- Body of a binocular's left telescope. Datum: hinge axis and front face; x toward the eyepiece, z toward the eye.
- Eyepiece guide: thread M22 x 0.75 at (37.5, 0), rear face z = 62.
- Objective barrel: thread M35 x 1.25 at (58, 20.5), from z = 0.
- Front cover: 0.6 mm sheet, held by an M1.6 x 4 screw into the front face at (37.5, -12.8).
- Two round-ended prisms, 40.5 x 20, sit back to back at z = 36 and 38, crossing at (37.5, 20.5). Light passes at all three axes.
- Each has a 30 N spring strap: M2 screw at (51, 7), z = 15 and 59; far end held in the opposite wall, 26 from the screw.
- Hinge: 60° brass cones, 12.6 across at z = 7.3 and 52.7, pressed inward with 240 N on a 10 mm axle. A 13 mm sleeve with a 15 mm foot fills z = 10 to 50. The other half's knuckles lap outside.
- Swing 90°, stopped at both ends against 8 N m.
- Neck strap 8 x 2, pulling 75 N toward the eye.
- Showers, knocks; 20,000 a year.

So many faces on one light body, 20,000 times a year, call for a die casting: A380 aluminium, machined and painted. Cores from both ends leave a 5 mm shelf in the middle. Each side is milled 1.5 mm deep to the prism's outline with 0.1 mm round it, which leaves a 2 mm web between the prisms and locates both from one piece of metal. The light holes are 20.2 mm on the objective axis and 18 on the others.

The wall is 1.8 mm at the rear rim and thickens inward with the draft. Cast posts carry the strap screws, and a slot cut in the far wall takes each strap's other end. Behind the rear slot only 0.6 mm of wall is left.

Two 6 mm arms end in knuckles with countersunk cone seats, and 12 mm radius shoulders on them stop the swing. The strap lug has a 9 x 3.2 slot; its two legs, about 2 x 3 mm each, see 75 x 4.5 / 6 = 56 MPa, well below the alloy's yield.

CAD program (FreeCAD, mm):

```python
"""Left housing.

Drawn as a right one and mirrored at the end. The front face is at z = 15, so heights here are the brief's plus 15.
"""

import FreeCAD as App
import Part
from FreeCAD import Vector
from math import acos, asin, atan2, cos, degrees, radians, sin, sqrt, tan

REACH, OFFSET = 37.5, 20.5  # hinge to eyepiece; sideways step of the beam in each prism
EYE, TURN, OBJECTIVE = Vector(REACH, 0, 0), Vector(REACH, -OFFSET, 0), Vector(REACH + OFFSET, -OFFSET, 0)
ORIGIN, UP = Vector(0, 0, 0), Vector(0, 0, 1)
FOLD, FOLD_MOST = 38.5, 45  # each half out of the flat
STOCK = 0.3
FOOT, PARTING, TOP = 15, 19, 77
LOBE_R, WEB_R, BODY_DRAFT = 14.4, 11.7, 1.4  # at the parting
CONE_R, CONE_SLOPE, BLEND = 19.8, 0.1, 10
DRAFT, SLIDE_DRAFT, BORE_DRAFT = 2, 1.5, 4
SHELF, SHELF_T, SEAT_WEB = 52, 5, 2
POCKET_R, BULGE_R, THROAT_R = 11.2, 12.1, 7.8  # cored rooms at their mouths
SEAT_R = 10.1
LIGHT_HOLES, MOUTH_D = [(OBJECTIVE, 2 * SEAT_R), (TURN, 18), (EYE, 18)], 21.5  # the first one and its mouth pass the whole cone of light
POST, POST_R, WELL_R, CLAMP_RISE = TURN + Vector(13.5, 13.5, 0), 2.5, 2.4, 22
GUIDE_M = 22
BARREL_M = 35
BARREL_PITCH = 1.25
FINE = 0.75
NECK_BORED = 8.8
COVER_SCREW, SCREW_DEPTH = EYE + Vector(0, 12.8, 0), 5.5
LUG_AT, LUG_Z, LUG_T = Vector(55.7, 7.4, 0), 68, 3  # middle of the strap bar
LUG_W, LUG_BAR, LUG_SLOT, LUG_ROOT = 13.6, 2.6, (9, 3.2), 12
ARM_T, ARM_TOP = 6, 71
ROOT_R = 0.005  # where the inner corners of an arm start to widen
KNUCKLE_R, LAP_R, SHOULDER_R, LAP_GAP = 9, 9.3, 12, 0.6
LAPS = (PARTING + ARM_T / 2, ARM_TOP - ARM_T / 2)
INNER_LAPS = (LAPS[0] + LAP_GAP / 2, LAPS[1] - LAP_GAP / 2)
INNER_FACES = (PARTING + ARM_T, ARM_TOP - ARM_T)
FACING_D, FACING_X = 50, -15  # machined faces between the arms
AXLE_D = 10
AXLE_ROOM = 10.3
TAPER_D = 12.6
TAPER_ANGLE = 30
PRISM_W, RIDGE = 20, 2
PRISM_H = (OFFSET + PRISM_W - RIDGE) / 2
PAD = (4, 8, 0.5)
CLAMP_T = 0.46
CLAMP_BOW = 20
CLAMP_ANGLE = 7
CLAMP_TONGUE = 10
NOTCH_D, NOTCH_H, NOTCH_AT, CLAMP_SLIDE = 10, 1, 21.5, 1.5  # the slot, its centre from the screw; the strap's way into it
CLAMP_SINE, CLAMP_DIP = sin(radians(CLAMP_ANGLE)), 1 - cos(radians(CLAMP_ANGLE))
CLAMP_DROP = CLAMP_RISE - SEAT_WEB / 2 - PRISM_H - PAD[2]
NOTCH_RISE = CLAMP_RISE - CLAMP_DROP + CLAMP_T + CLAMP_BOW * CLAMP_DIP + CLAMP_TONGUE * CLAMP_SINE


def taper(d):
    """How far a hinge cone of that diameter lies inside its knuckle."""
    return (TAPER_D - d) / 2 / tan(radians(TAPER_ANGLE))


def polar(radius, angle):
    return radius * cos(radians(angle)), radius * sin(radians(angle))


def around(at, radius, angle):
    return at + Vector(*polar(radius, angle), 0)


def closed_wire(z, start, *steps):
    """A wire at height z. A step of one point is a line, one of two points an arc through the first."""
    edges, last = [], start
    for step in steps:
        points = [p + UP * z for p in (last, *step)]
        edges.append(Part.Arc(*points).toShape() if len(step) == 2 else Part.makeLine(*points))
        last = step[-1]
    return Part.Wire(edges)


def slot_wire(start, end, radius, z):
    along = (end - start).normalize() * radius
    side = Vector(-along.y, along.x, 0)
    return closed_wire(
        z,
        start - side,
        (end - side,),
        (end + along, end + side),
        (start + side,),
        (start - along, start - side),
    )


def track(start, end, radius, low, high, draft=0):
    """A slot between two centres, drawn at height low and narrowing toward height high."""
    base = slot_wire(start, end, radius, low)
    if not draft:
        return Part.Face(base).extrude(UP * (high - low))
    narrow = radius - abs(high - low) * tan(radians(draft))
    return Part.makeLoft([base, slot_wire(start, end, narrow, high)], True, True)


def disc(at, d, start, end, draft=0, seam=0):
    """A round boss or hole between two heights. The seam is best turned to where the wall gets lost."""
    height = abs(end - start)
    foot = Vector(at.x, at.y, min(start, end))
    if not draft:
        return Part.makeCylinder(d / 2, height, foot)
    radii = [d / 2, d / 2 - height * tan(radians(draft))]
    if end < start:
        radii.reverse()
    return Part.makeCone(radii[0], radii[1], height, foot, UP).rotated(foot, UP, seam)


def cone_r(z):
    return CONE_R - CONE_SLOPE * (z - PARTING)


def outline(end_r, z=PARTING, shrink=0):
    """The housing's section: two prism lobes, the web in the waist and a round end at the objective."""
    lobe, web, end = LOBE_R - shrink, WEB_R - shrink, end_r - shrink
    along, across = (OBJECTIVE - EYE).normalize(), Vector(1, 1, 0).normalize()
    web_start = EYE + across * web + along * sqrt(lobe**2 - web**2)
    web_end = OBJECTIVE + across * web - along * sqrt(end**2 - web**2)
    corner = lobe * sqrt(0.5)
    start = EYE + Vector(-lobe, 0, 0)
    return closed_wire(
        z,
        start,
        (TURN + Vector(-lobe, 0, 0),),
        (TURN + Vector(-corner, -corner, 0), TURN + Vector(0, -lobe, 0)),
        (OBJECTIVE + Vector(-sqrt(end**2 - lobe**2), -lobe, 0),),
        (OBJECTIVE + Vector(end, 0, 0), web_end),
        (web_start,),
        (EYE + Vector(0, lobe, 0), start),
    )


def lobes(high):
    """The drafted lobes and web. The sharp corners of the waist open into cones toward the top."""
    narrowing = (high - PARTING) * tan(radians(BODY_DRAFT))
    waist = degrees(acos(WEB_R / LOBE_R))
    web_start, web_end = around(EYE, LOBE_R, 45 - waist), around(OBJECTIVE, LOBE_R, 45 + waist)
    lobe, root = (LOBE_R, LOBE_R - narrowing), (0, narrowing)

    def slope(at, radii, angle):
        return [around(at, r, angle) + UP * z for r, z in zip(radii, (PARTING, high))]

    rounds = [
        (EYE, lobe, 45 - waist, 135 + waist),
        (TURN, lobe, 180, 90),
        (OBJECTIVE, lobe, 270, 135 + waist),
        (web_end, root, 225, waist),
        (web_start, root, 225 - waist, waist),
    ]
    flats = [(EYE, TURN, lobe, 180), (TURN, OBJECTIVE, lobe, 270), (web_end, web_start, root, 225)]
    walls = [Part.makeLine(*slope(at, radii, start)).revolve(at, UP, sweep) for at, radii, start, sweep in rounds]
    for first, second, radii, angle in flats:
        a, b = slope(first, radii, angle), slope(second, radii, angle)
        walls.append(Part.Face(Part.makePolygon([a[0], b[0], b[1], a[1], a[0]])))
    rim = [e for wall in walls for e in wall.Edges if all(v.Z > PARTING + 1 for v in e.Vertexes)]
    caps = [Part.Face(outline(LOBE_R)), Part.Face(Part.Wire(Part.sortEdges(rim)[0]))]
    return Part.makeSolid(Part.makeShell(walls + caps))


def body_form():
    """The lobes and the objective's cone, blended along the upright edge at the lowest y."""
    high = TOP + STOCK
    height = high - PARTING
    cone = Part.makeCone(cone_r(PARTING), cone_r(high), height, OBJECTIVE + UP * PARTING, UP)
    body = lobes(high).fuse(cone.rotated(OBJECTIVE, UP, 180)).removeSplitter()
    upright = [
        e for e in body.Edges if e.BoundBox.ZLength > height / 2 and REACH + 1 < e.CenterOfMass.x < OBJECTIVE.x
    ]
    return body.makeFillet(BLEND, [min(upright, key=lambda e: e.CenterOfMass.y)])


def skirt():
    """The housing below the parting."""
    low = FOOT - STOCK
    return Part.makeLoft([outline(CONE_R), outline(CONE_R, low, (PARTING - low) * tan(radians(DRAFT)))], True)


def arm_outline(z, base, shrink):
    """A hinge arm with its knuckle, running on into the body. The inner corners are sharp at the base shrink."""
    shoulder = 90 - FOLD_MOST
    knuckle, root = KNUCKLE_R - base, shrink - base
    inset = degrees(asin(base / knuckle))
    upper, lower = around(ORIGIN, knuckle, shoulder - inset), around(ORIGIN, knuckle, inset - 90)
    bend_r = (19**2 + 11.5**2) / (2 * 11.5)
    bend = Vector(8, -SHOULDER_R - bend_r, 0)
    bend_end = degrees(atan2(-23.5 - bend.y, 27 - bend.x))
    last = around(bend, bend_r + shrink, bend_end)
    inside, side = 30, 9
    start = Vector((shrink + side * cos(radians(shoulder))) / sin(radians(shoulder)), side, 0)
    return closed_wire(
        z,
        start,
        (around(upper, root, shoulder - 90),),
        (around(upper, root, shoulder - 135 - inset / 2), around(upper, root, shoulder - 180 - inset)),
        (Vector(shrink - KNUCKLE_R, 0, 0), around(lower, root, 90 + inset)),
        (around(lower, root, 45 + inset / 2), around(lower, root, 0)),
        (Vector(shrink, shrink - SHOULDER_R, 0),),
        (Vector(8, shrink - SHOULDER_R, 0),),
        (around(bend, bend_r + shrink, (90 + bend_end) / 2), last),
        (Vector(inside, last.y, 0),),
        (Vector(inside, side, 0),),
        (start,),
    )


def arm(low, high, base=0):
    """A drafted hinge arm, hollowed toward the shoulder that ends the fold."""
    narrowing = (high - low) * tan(radians(DRAFT))
    form = Part.makeLoft(
        [arm_outline(low, base, base + ROOT_R), arm_outline(high, base, base + narrowing)], True, True
    )
    hollow = Part.Circle(Vector(27, 6.5, 0), Vector(17, 4, 0), around(ORIGIN, SHOULDER_R, 90 - FOLD_MOST))
    return form.cut(disc(hollow.Center, 2 * (hollow.Radius + base), low, high, -DRAFT))


def arm_gap():
    """The room between the two arms, which widens toward the hinge for the slide."""
    lean = lambda x: STOCK + x * tan(radians(SLIDE_DRAFT))
    points = [Vector(x, -25, INNER_FACES[0] + lean(x)) for x in (-40, REACH)]
    points += [Vector(x, -25, INNER_FACES[1] - lean(x)) for x in (REACH, -40)]
    return Part.Face(Part.makePolygon(points + points[:1])).extrude(Vector(0, 35, 0))


def rounded(width, depth, radius, y, z, growth=0):
    """A rectangle with round corners, grown all round."""
    dx, dy = width / 2 - radius, depth / 2 - radius
    centres = [Vector(dx, y + dy, 0), Vector(-dx, y + dy, 0), Vector(-dx, y - dy, 0), Vector(dx, y - dy, 0)]
    r = radius + growth
    steps = []
    for i, centre in enumerate(centres):
        steps.append((around(centre, r, 90 * i + 45), around(centre, r, 90 * i + 90)))
        steps.append((around(centres[(i + 1) % 4], r, 90 * i + 90),))
    return closed_wire(z, around(centres[0], r, 0), *steps)


def lug():
    growth = LUG_T * tan(radians(DRAFT + 1))
    root = (LUG_W, LUG_ROOT, 2.5, (LUG_BAR - LUG_ROOT) / 2)
    opening = (*LUG_SLOT, 0.8, -(LUG_BAR + LUG_SLOT[1]) / 2)
    plate = Part.makeLoft([rounded(*root, -LUG_T / 2), rounded(*root, LUG_T / 2, -growth)], True, True)
    slot = Part.makeLoft([rounded(*opening, -LUG_T / 2), rounded(*opening, LUG_T / 2, growth)], True, True)
    return plate.cut(slot).rotated(ORIGIN, UP, -FOLD).translated(LUG_AT + UP * LUG_Z)


def prism_sides():
    """For the upper and the lower prism: its way from the shelf, the far end of its seat, and the end of the housing."""
    return (1, OBJECTIVE, TOP), (-1, EYE, FOOT)


def along_clamp(far, distance):
    """A place on the line from the post over the middle of a prism."""
    return POST + ((TURN + far) * 0.5 - POST).normalize() * distance


def housing_casting():
    """The housing as cast, with the inner knuckles."""
    upper = INNER_FACES[1] - 1.5
    gap = arm_gap()
    casting = body_form().fuse(skirt())
    for form in (arm(PARTING, PARTING + ARM_T + 1.5).cut(gap), arm(upper, ARM_TOP, 0.3).cut(gap), lug()):
        casting = casting.fuse(form)

    top, foot, floors = TOP + STOCK, FOOT - STOCK, (SHELF + SHELF_T / 2, SHELF - SHELF_T / 2)
    rooms = [
        track(TURN, OBJECTIVE, POCKET_R, top, floors[0], DRAFT),
        track(TURN, EYE, THROAT_R, top, floors[0], DRAFT),
        disc(OBJECTIVE, 2 * BULGE_R, top, floors[0], DRAFT, seam=180),
        disc(EYE, GUIDE_M - FINE - 2 * STOCK, top, floors[0], DRAFT, seam=270),
        track(TURN, EYE, POCKET_R, foot, floors[1], SLIDE_DRAFT + 0.1),
        disc(OBJECTIVE, BARREL_M - BARREL_PITCH - 2 * STOCK, foot, floors[1], BORE_DRAFT, seam=180),
    ]
    for room in rooms:
        casting = casting.cut(room)
    casting = casting.fuse(disc(POST, 2 * POST_R + 1, SHELF, SHELF - CLAMP_RISE, SLIDE_DRAFT, seam=45))
    for way, far, end in prism_sides():
        seat, mouth = SHELF + way * CLAMP_RISE, end + way * STOCK
        well_r = WELL_R + abs(mouth - seat) * tan(radians(DRAFT))
        casting = casting.cut(
            track(TURN, far, SEAT_R - STOCK, SHELF + way * SHELF_T / 2, SHELF + way * (SEAT_WEB / 2 + STOCK), 2 * BORE_DRAFT)
        ).cut(track(along_clamp(far, -CLAMP_SLIDE), (TURN + far) * 0.5, well_r, mouth, seat, DRAFT))
    for at, d in LIGHT_HOLES:
        for way in (1, -1):
            casting = casting.cut(disc(at, d - 2 * STOCK, SHELF + way * SHELF_T / 2, SHELF, BORE_DRAFT + 3))
    return casting


def housing():
    """The casting, machined."""
    body = housing_casting().common(Part.makeBox(300, 300, TOP - FOOT, Vector(-150, -150, FOOT)))
    cuts = [
        disc(EYE, GUIDE_M, TOP, TOP - NECK_BORED),
        disc(OBJECTIVE, BARREL_M, FOOT, FOOT + NECK_BORED),
        disc(COVER_SCREW, 1.6, FOOT, FOOT + SCREW_DEPTH),
        disc(ORIGIN, AXLE_ROOM, FOOT, TOP),
        disc(OBJECTIVE, MOUTH_D, SHELF - SHELF_T / 2, SHELF - SEAT_WEB / 2),
    ]
    cuts += [disc(at, d, SHELF - SHELF_T / 2, SHELF + SHELF_T / 2) for at, d in LIGHT_HOLES]
    for way, far, end in prism_sides():
        cuts += [
            track(TURN, far, SEAT_R, SHELF + way * SEAT_WEB / 2, SHELF + way * SHELF_T / 2),
            disc(POST, 2, SHELF + way * CLAMP_RISE, SHELF + way * (CLAMP_RISE - SCREW_DEPTH)),
            disc(along_clamp(far, NOTCH_AT), NOTCH_D, SHELF + way * NOTCH_RISE, SHELF + way * (NOTCH_RISE - NOTCH_H)),
        ]
    cuts.append(disc(Vector(FACING_X, 0, 0), FACING_D, *INNER_FACES))
    for lap, end, way in zip(INNER_LAPS, (PARTING, ARM_TOP), (1, -1)):
        cuts += [
            disc(ORIGIN, 2 * LAP_R, end, lap),
            disc(ORIGIN, TAPER_D, lap, lap + way * taper(AXLE_D), TAPER_ANGLE),
        ]
    for cut in cuts:
        body = body.cut(cut)
    return body.removeSplitter()


part = housing()

result = part.mirror(ORIGIN, Vector(0, 1, 0))
Part.show(result)
```
